A vacuum valve's gate has two plates that springs pull together, and this part ties the outer end of one spring to the rear plate. Take the front plate's outer face as zero depth: the rear plate's inner face lies at 21.4 mm and has a blind M5 thread 7 mm deep, while a cup in the front plate, with a 19 mm bore and a 13 mm hole in its floor, supports the inner end of an 18 mm spring of 2 mm wire, whose outer end must stand at 2 mm. The plates move 4 mm apart and raise the spring's force from 85 to about 130 N. Nothing may project beyond zero depth; 600 a year will work in clean vacuum, baked at up to 150 °C, and must come off again for repairs.

The spring has to push on something that reaches through the cup to the rear plate: a headed post. It is turned from 304 bar, for clean vacuum and baking.

The post is 21.4 mm long, so it stands on the rear plate with its head flush at zero depth. The head is 18 mm in diameter, covers the spring's end, and slides into the 19 mm cup as the plates part. At 2 mm thick it puts the spring where it belongs. With 130 N acting 2 mm outside the shank, it bends at about 6 × (130 × 2/(π × 12))/2² = 10 MPa.

The 12 mm shank leaves 1 mm to the inside of the spring and 0.5 mm to the cup's hole. A 5.5 mm bore with a counterbore, 9 mm wide and 7 mm deep, sinks an M5 × 20 screw. It then holds 5.6 mm of the blind thread and can be undone from the front. The screw is a vented one, so that the thread's end traps no gas. It must also be silver-plated, as plain stainless can seize in the rear plate's 304 thread when baked dry, and would then not come undone.

The model, in CadQuery:

```python
"""Spring post."""

import cadquery as cq

CLEAR = {3: 3.4, 4: 4.5, 5: 5.5, 6: 6.6}
COUNTERBORE = {4: 8, 5: 9, 6: 11}
GAP = 0.2
GATE_T = 11
DRIVER_T = 10
PLATE_Y = DRIVER_T / 2 + GAP
CUP_RIM_T = 2
POST_D, POST_H, POST_SINK = 12, GATE_T + 2 * PLATE_Y, 7
GATE_SPRING_D = 18

result = (
    cq.Workplane("XY")
    .circle(GATE_SPRING_D / 2)
    .extrude(-CUP_RIM_T)
    .faces("<Z")
    .workplane()
    .circle(POST_D / 2)
    .extrude(POST_H - CUP_RIM_T)
    .faces(">Z")
    .workplane()
    .cboreHole(CLEAR[5], COUNTERBORE[5], POST_SINK)
)
```
